This part holds a tilting camera behind the dome of an underwater vehicle, in dry air. Take the dome's centre as datum, with the tilt axis level through it; left and right are as seen from in front. The housing offers a flat ring 24 behind the datum, inside a 101 mm bore, with four M3 threads on a 45 mm radius at 45 degrees to the level. The camera's cradle spans 17.7 to the left and 18.7 to the right of the datum, is 26 wide, reaches 12 back and swings 45 degrees each way. A micro servo drives it from the right: body 22.8 by 12.2, reaching 6.1 behind the axis, ears bearing 27.5 from the datum, screws 8.6 behind and 19.2 ahead of the axis, 0.18 N m at most. On the left a flanged bush, 5.5 across with a 5.25 long body, takes the pivot pin. A connector sits against the part's back, 31 below the datum, with screws 12.5 to each side; its leads come forward. We need 40 a year.

Two supports must stand in line on the tilt axis, with a servo pocket in one and a bush in the other. Printed in PA12 they grow out of their base plate in one piece, with no tool to pay for at 40 a year.

The base is a disc 97 across and 3 thick, which drops into the 101 mm bore and takes the four screws. Its front face lies 21 behind the axis. The cradle's rear corners swing on a radius of √(12² + 13²) = 17.7, so they clear it by 3.3.

The right arm is 7 thick and 19 wide. A window of 12.7 by 23.3 lets the servo's body through with 0.5 of play, and the ears screw into 1.7 mm pilot holes behind and ahead of it. The left arm is 5.25 thick, exactly the length of the bush's body. An upright slot in the disc, 46 by 16, brings the leads forward between the connector's screws.

CAD program (build123d, mm):

```python
"""Camera bracket. About the dome's centre; z looks forward."""

import math
from build123d import *

CLEAR = {2: 2.4, 3: 3.4, 4: 4.5, 5: 5.5, 6: 6.6}  # ISO 273, medium
PILOT = {2.2: 1.7, 2.9: 2.3, 4.2: 3.3}  # for thread-forming screws
SIGNS = (1, -1)
RIGHT = (1, 0, 0)
LEFT = (-1, 0, 0)
BASE = (Align.CENTER, Align.CENTER, Align.MIN)


def polar(radius, degrees):
    return radius * math.cos(math.radians(degrees)), radius * math.sin(math.radians(degrees))


def facing(at, way, x_dir=None):
    """A place whose z points along way."""
    return Location(Plane(origin=at, x_dir=x_dir, z_dir=way))


COLLAR_T = 10
FLANGE_LIP_Z = -14
BRACKET_SCREWS = [polar(45, 45 + 90 * k) for k in range(4)]
DOCK_Z = -31
DOCK_SCREWS = [(s * 12.5, 0) for s in SIGNS]
BRACKET_R, BRACKET_T = 48.5, 3
BRACKET_Z = FLANGE_LIP_Z - COLLAR_T  # its back, from the dome's centre
BRACKET_ARMS, BRACKET_ARM_W = ((20.5, 27.5, 23), (-24.25, -19, 8)), 19  # each arm: from x, to x, tip
BRACKET_PASS = ((0, -11), 46, 16)  # a slot for the leads: its middle, length, width
SERVO_X, SERVO_L, SERVO_W, SERVO_NOSE, SERVO_EARS = 30, 22.8, 12.2, 6.1, (-8.6, 19.2)

with BuildPart() as bracket:
    with Locations((0, 0, BRACKET_Z)):
        Cylinder(BRACKET_R, BRACKET_T, align=BASE)
        for start, end, tip in BRACKET_ARMS:
            with Locations(((start + end) / 2, 0)):
                Box(end - start, BRACKET_ARM_W, tip - BRACKET_Z, align=BASE)
    fillet([e for e in bracket.edges().filter_by(Axis.X) if e.center().Z > 0], 5)
    with Locations(*BRACKET_SCREWS, *[(x, DOCK_Z) for x, _ in DOCK_SCREWS]):
        Hole(CLEAR[3] / 2)
    with BuildSketch():
        with Locations(BRACKET_PASS[0]):
            SlotOverall(*BRACKET_PASS[1:], rotation=90)
    extrude(amount=BRACKET_Z, mode=Mode.SUBTRACT)
    with Locations((SERVO_X, 0, SERVO_L / 2 - SERVO_NOSE)):
        Box(20, SERVO_W + 0.5, SERVO_L + 0.5, mode=Mode.SUBTRACT)
    with Locations(*[facing((SERVO_X, 0, z), RIGHT) for z in SERVO_EARS]):
        Hole(PILOT[2.2] / 2, 10)
    with Locations(facing((BRACKET_ARMS[1][0], 0, 0), LEFT)):
        Hole(5.5 / 2, 8)  # for the bush

result = bracket.part
```
